We need the piece that anchors both hinge and latch of a storage jar to its glass neck. Measure from the jar's axis and the mid-plane of the neck's groove. The groove's root is 106 mm in diameter, under a 113 mm flange with an R1.5 lip.

Rear: the lid hangs on two eyes of 2.8 mm bore, centred 11.5 mm either side of the middle, on an axis 67 mm back and 9.5 mm up. They pull up with 55 N in all. A separate tie, 30.8 × 2.4 mm inside, will hold the piece's two rear ends together 58 mm back, in the groove's plane.

Front: a lever turns on a 3 mm pin, 62.5 mm forward and 2.9 mm up, with 19 mm free between its cheeks. The pin pulls up with 60 N and outward with 15 N, and a slap on the lever adds 127 N outward.

Glass sizes scatter, and nothing may rattle. Damp kitchen, dishwasher. 200,000 a year.

One length of wire can be ring, hinge pins and lever bearings, so nothing has to be joined. I use half-hard 304, 2.4 mm thick, which leaves 0.4 mm of play in the lid's eyes, and form it on a CNC wire bender.

The ring is 0.2 mm smaller on diameter than its seat, so the tie draws it tight. With a tie of fixed length that holds only for necks down to 105.8 mm: one of 105.5 mm would leave the ring 0.3 mm loose. So I ask the tie's designer for a hairpin that is crimped shut on each jar, while the legs are drawn together until the ring grips. On that neck, with the same 0.2 mm of grip, it ends up about π × 0.5 = 1.6 mm shorter, which brings its two ends 3.2 mm closer, so on a 106 mm neck they need 4 mm between them. At the rear the legs run back through the tie, rise and turn inward as two pins in line. Each carries 27.5 N about 14 mm beyond the flat of the flange: 27.5 × 13.7 / 1.36 mm³ = 277 MPa. This load springs the pins up. Bent to the shape in which the wire sits latched, with its knees at 56°, the pins would give way above their 9.5 mm and the hinge would pull with less than 55 N. I therefore make the knees 10° less far, at 46°, which puts the free pins 1.3 mm lower and 1.6 mm further back. The model shows the wire like this, as it is bent.

At the front each leg passes under the pin and curls 196° round it, with a 3.4 mm bore. The curl stays open, so that the bender can feed past the leg beneath. An arch joins the two curls and dips behind the pin, which closes the opening. How the ring's front takes the outward slap has to be tested.

The model, in FreeCAD:

```python
"""Neck wire, as it is bent; when latched, the lid's pull springs its hinge pins up."""

from math import asin, atan, cos, hypot, radians, sin, tan

import FreeCAD as App
import Part
from FreeCAD import Vector

NECK_D, NECK_WIRE_DROP = 106, 14  # the neck wire's groove
HEIGHT = 190
WIRE = 2.4
BEND_R = 2.7  # of the centre line
LEAD = 5  # from the end of a ring's arc to the corner of its leg
PLAY = 0.4  # in the pivots, on the diameter
GRIP = 0.2  # the tie draws the neck wire's ring so much closer than its groove
NECK_RING_R = (NECK_D + WIRE - GRIP) / 2
NECK_WIRE_Z = HEIGHT - NECK_WIRE_DROP
HINGE_Y, HINGE_Z = 67, HEIGHT - 4.5
EYE_X = 11.5
LEG_X, TIP_X, KNEE_Y = EYE_X + BEND_R, 6, 60.5
KNEE_FREE = 10  # degrees by which the knees are made less far than they sit when latched
KNEE = atan((HINGE_Z - NECK_WIRE_Z) / (HINGE_Y - KNEE_Y)) - radians(KNEE_FREE)
KNEE_TO_PIN = hypot(HINGE_Y - KNEE_Y, HINGE_Z - NECK_WIRE_Z)
FREE_Y, FREE_Z = KNEE_Y + KNEE_TO_PIN * cos(KNEE), KNEE_TO_PIN * sin(KNEE)  # the hinge pins, unloaded
PIN_D = 3
CURL_R, CURL_X, CURL_SKEW, CURL_WRAP = (PIN_D + PLAY + WIRE) / 2, 6.5, 27, 196  # the neck wire's two eyes round the pin
PIN_Y = -62.5


def ring_exit(radius, x, side):
    """Where a leg at x leaves a ring, at the rear (1) or front (-1): the arc's end, and the corner on its tangent."""
    angle = asin(x / hypot(radius, LEAD)) + atan(LEAD / radius)
    end = Vector(sin(angle), side * cos(angle), 0) * radius
    return end, end + Vector(-cos(angle), side * sin(angle), 0) * LEAD


def bent(points, radius):
    """The edges of a polyline with its corners rounded."""
    edges = []
    start = points[0]
    for before, corner, after in zip(points, points[1:], points[2:]):
        u = (before - corner).normalize()
        v = (after - corner).normalize()
        half_angle = u.getAngle(v) / 2
        setback = radius / tan(half_angle)
        middle = corner + (u + v).normalize() * (radius / sin(half_angle) - radius)
        arc_start, arc_end = corner + u * setback, corner + v * setback
        edges.append(Part.makeLine(start, arc_start))
        edges.append(Part.Arc(arc_start, middle, arc_end).toShape())
        start = arc_end
    edges.append(Part.makeLine(start, points[-1]))
    return edges


def neck_wire_path():
    skew, back = radians(CURL_SKEW), radians(CURL_WRAP - 180)
    under_pin = Vector(CURL_X, PIN_Y - CURL_R * (1 - cos(skew)), 0)
    rear = ring_exit(NECK_RING_R, LEG_X, 1)
    front = ring_exit(NECK_RING_R, CURL_X + (under_pin.y + NECK_RING_R) * tan(skew), -1)

    hinge_leg = bent(
        [
            Vector(TIP_X, FREE_Y, FREE_Z),
            Vector(LEG_X, FREE_Y, FREE_Z),
            Vector(LEG_X, KNEE_Y, 0),
            rear[1],
            rear[0],
        ],
        BEND_R,
    )
    ring = Part.Arc(rear[0], Vector(NECK_RING_R, 0, 0), front[0]).toShape()
    leg = bent([front[0], front[1], under_pin], BEND_R)

    along = (under_pin - front[1]).normalize()
    over_pin = under_pin - along * (CURL_R * sin(back)) + Vector(0, 0, CURL_R * (1 + cos(back)))
    beside_pin = under_pin + along * CURL_R + Vector(0, 0, CURL_R)
    curl = Part.Arc(under_pin, beside_pin, over_pin).toShape()
    curl_end = along * -cos(back) - Vector(0, 0, sin(back))
    rise = over_pin.x / (1 - curl_end.x)  # puts the arch on the tangent of the curl's end
    arch_middle = Vector(0, over_pin.y + curl_end.y * rise, over_pin.z + curl_end.z * rise)
    arch = Part.Arc(
        over_pin, arch_middle, Vector(-over_pin.x, over_pin.y, over_pin.z)
    ).toShape()  # the arch, which dips behind the pin and shuts it in

    half = [*hinge_leg, ring, *leg, curl]
    other_half = [edge.mirror(Vector(0, 0, 0), Vector(1, 0, 0)) for edge in reversed(half)]
    return Part.Wire([*half, arch, *other_half])


path = neck_wire_path()
d = WIRE

profile = Part.Wire(Part.makeCircle(d / 2, Vector(TIP_X, FREE_Y, FREE_Z), Vector(1, 0, 0)))
result = path.makePipeShell([profile], True, False)
Part.show(result)
```
